- Closes the filler of a 16-litre spray tank. It is opened at every refill, by a wet or gloved hand.
- Datum: the end face of the tank's neck, on its axis. The neck is 94 mm outside and 80 mm inside.
- Thread on the neck: right-hand, trapezoidal, 98.8 mm over its crest, 5 mm pitch, crest 1.8 mm wide, flanks 15°. It runs for two turns, from 5.5 to 15.5 mm below the datum.
- A flat rubber ring, 86 × 94 × 3 mm, lies on the neck's end and should be squeezed by 0.5 mm.
- Air must enter as the tank empties: a vent valve that snaps into an 8 mm hole in a 3 mm wall, inside the neck's bore.
- Crop chemicals, sun, tilting in flight.
- 300 a year.

Polypropylene stands up to the chemicals and moulds cheaply. Plain, it turns brittle in the sun, so the grade must be black and UV-stabilised. An unscrewing core is hard to justify at 300 a year, so the cap is moulded with a plain, drafted bore and its thread is turned afterwards.

The thread is cut to 100 mm, with 0.6 mm of play a side for the spread of the moulded neck. About 3 mm of skirt remain behind it. A relief groove lies above the thread; its 45° wall makes the thread end blunt, without a feather edge.

Nothing would keep a 94 mm rubber ring when the cap is off: it slips through the cap's 95.2 mm bore, and would only lie on the neck. A lost ring lets crop chemicals out in flight. So the relief groove starts at the seal face, and the ring's designer is asked for 86 × 98 × 3 mm: the thread then holds it in the cap, by over 1 mm a side. The 94 mm ring must not be used with this cap: the groove would let it slide 3 mm off centre, on a seat 4 mm wide.

The skirt is 20 mm deep and covers the neck's two turns. The top is 3 mm thick, to suit the valve. The vent hole is drilled 32 mm from the axis, so the valve clears the 40 mm radius of the neck's bore.

For wet hands there are 16 upright ribs, 110 mm across, and shallow diamond grooves on top. The middle is left plain for the gate.

CAD program (FreeCAD, mm):

```python
"""Filler cap. z = 0 is its seal face, 2.5 mm above the neck's end when the cap is shut; z points out of the tank."""

import math
import FreeCAD as App
import Part
from FreeCAD import Vector

FILLER_D = 100
NECK_PITCH, NECK_DEPTH, NECK_FLANK, NECK_CREST, NECK_PLAY = 5, 3, 15, 1.8, 0.6  # trapezoidal thread of the neck; its play a side takes up the moulding's 1 %
NECK_SHIFT = 0.4  # just under half the thread's play along its axis, which is 0.92
NECK_FIRST = 8
CAP_RELIEF = (0, 7.5)  # from the seal face down: room for the 98 mm sealing ring, which the thread keeps in the cap
CAP_WALL = 3
CAP_DRAFT = 0.55
CAP_RIB = (2, 2)
FILLER_CAP_H, FILLER_RIBS, VENT_AT, VENT_D = 20, 16, (-28, -16), 8
FILLER_GRIP, FILLER_GROOVE = (88, 7), (1, 0.5)  # diamond field on the cap: diameter, before 1 a side is trimmed off, and pitch; its grooves' width and depth
ORIGIN, Z_AXIS = Vector(0, 0, 0), Vector(0, 0, 1)


def tan(degrees):
    return math.tan(math.radians(degrees))


def turned(profile):
    """Revolves a closed (radius, place along the axis) profile."""
    points = [Vector(r, 0, z) for r, z in profile]
    return Part.Face(Part.makePolygon(points + points[:1])).revolve(ORIGIN, Z_AXIS, 360)


def neck_thread(radius, crest, top, turns):
    """Half turns of a right-hand trapezoidal ridge, downward from top."""
    height = NECK_DEPTH + 0.5
    root = crest / 2 + height * tan(NECK_FLANK)
    points = [
        Vector(radius - height, 0, -root),
        Vector(radius, 0, -crest / 2),
        Vector(radius, 0, crest / 2),
        Vector(radius - height, 0, root),
    ]
    section = Part.makePolygon(points + points[:1])
    helix = Part.Wire(Part.makeHelix(NECK_PITCH, NECK_PITCH / 2, radius))
    half = helix.makePipeShell([section], True, True)
    return [
        half.rotated(ORIGIN, Z_AXIS, -180 * k).translated(Vector(0, 0, top - k * NECK_PITCH / 2))
        for k in range(1, round(2 * turns) + 1)
    ]


def cap_mouth(d, depth):
    """The lead-in to a cap's thread."""
    return [(d / 2 - NECK_DEPTH + NECK_PLAY + depth * tan(CAP_DRAFT), NECK_DEPTH - depth), (d / 2 + NECK_PLAY, -depth)]


def cap_relief(d):
    """The groove behind a cap's thread. Its lower wall slopes at 45 degrees, so that the thread ends blunt."""
    r, (top, low) = d / 2 + 0.1, CAP_RELIEF
    return [(r - NECK_DEPTH, -top), (r, -top), (r, -low), (r - NECK_DEPTH, -low - NECK_DEPTH)]


def filler_grooves():
    """The diamond field on the filler cap, with a land for the gate and one for the vent."""
    field, pitch = FILLER_GRIP
    width, depth = FILLER_GROOVE
    count = field // pitch
    bars = []
    for angle in (45, -45):
        for i in range(count):
            y = (i - (count - 1) / 2) * pitch
            bar = Part.makeBox(field, width, 2 * depth, Vector(-field / 2, y - width / 2, CAP_WALL - depth))
            bars.append(bar.rotated(ORIGIN, Z_AXIS, angle))
    grooves = bars[0].multiFuse(bars[1:]).removeSplitter()
    grooves = grooves.common(Part.makeCylinder(field / 2 - 1, 2 * CAP_WALL))
    lands = [Part.makeCylinder(pitch + 0.5, 2 * CAP_WALL, Vector(x, y, 0)) for x, y in ((0, 0), VENT_AT)]
    return grooves.cut(lands)


def cap_rib(r, depth, height):
    """A rib on the +x side of a cap, with 0.7 degrees of draft."""
    middle = r + CAP_RIB[1] / 2 - 0.5
    sections = []
    for z, inset in ((-depth, 0), (height - depth, height * tan(0.7))):
        x, y = (CAP_RIB[1] + 1) / 2 - inset, (CAP_RIB[0] + 0.4) / 2 - inset
        points = [
            Vector(middle - x, -y, z),
            Vector(middle + x, -y, z),
            Vector(middle + x, y, z),
            Vector(middle - x, y, z),
        ]
        sections.append(Part.makePolygon(points + points[:1]))
    return Part.makeLoft(sections, True, True)


def cap_blank(d, depth, floor, ribs):
    """A ribbed cap as it is moulded, with its seal face on z = 0 and its skirt hanging below."""
    r, bore = d / 2 + CAP_WALL, d / 2 - NECK_DEPTH + NECK_PLAY
    body = turned([(0, 0), (bore, 0), *cap_mouth(d, depth), (r + 0.2, -depth), (r - 0.2, floor - 1.5), (r - 1.7, floor), (0, floor)])
    rib = cap_rib(r, depth, depth + floor - 2)
    body = body.multiFuse([rib.rotated(ORIGIN, Z_AXIS, i * 360 / ribs) for i in range(ribs)]).removeSplitter()
    return body.cut(filler_grooves()).removeSplitter()


def screw_cap(d, depth, floor, ribs):
    """The seal draws the cap's thread up against the neck's."""
    cap = cap_blank(d, depth, floor, ribs)
    cap = cap.cut(turned(cap_relief(d))).removeSplitter()
    return cap.cut(neck_thread(d / 2, NECK_CREST + NECK_PLAY, NECK_PITCH + NECK_SHIFT - NECK_FIRST, 4)[1:])


def make_filler_cap():
    cap = screw_cap(FILLER_D, FILLER_CAP_H, CAP_WALL, FILLER_RIBS)
    vent = Part.makeCylinder(VENT_D / 2, CAP_WALL + 1, Vector(*VENT_AT, -0.5))
    return cap.cut(vent)


result = make_filler_cap()
Part.show(result)
```
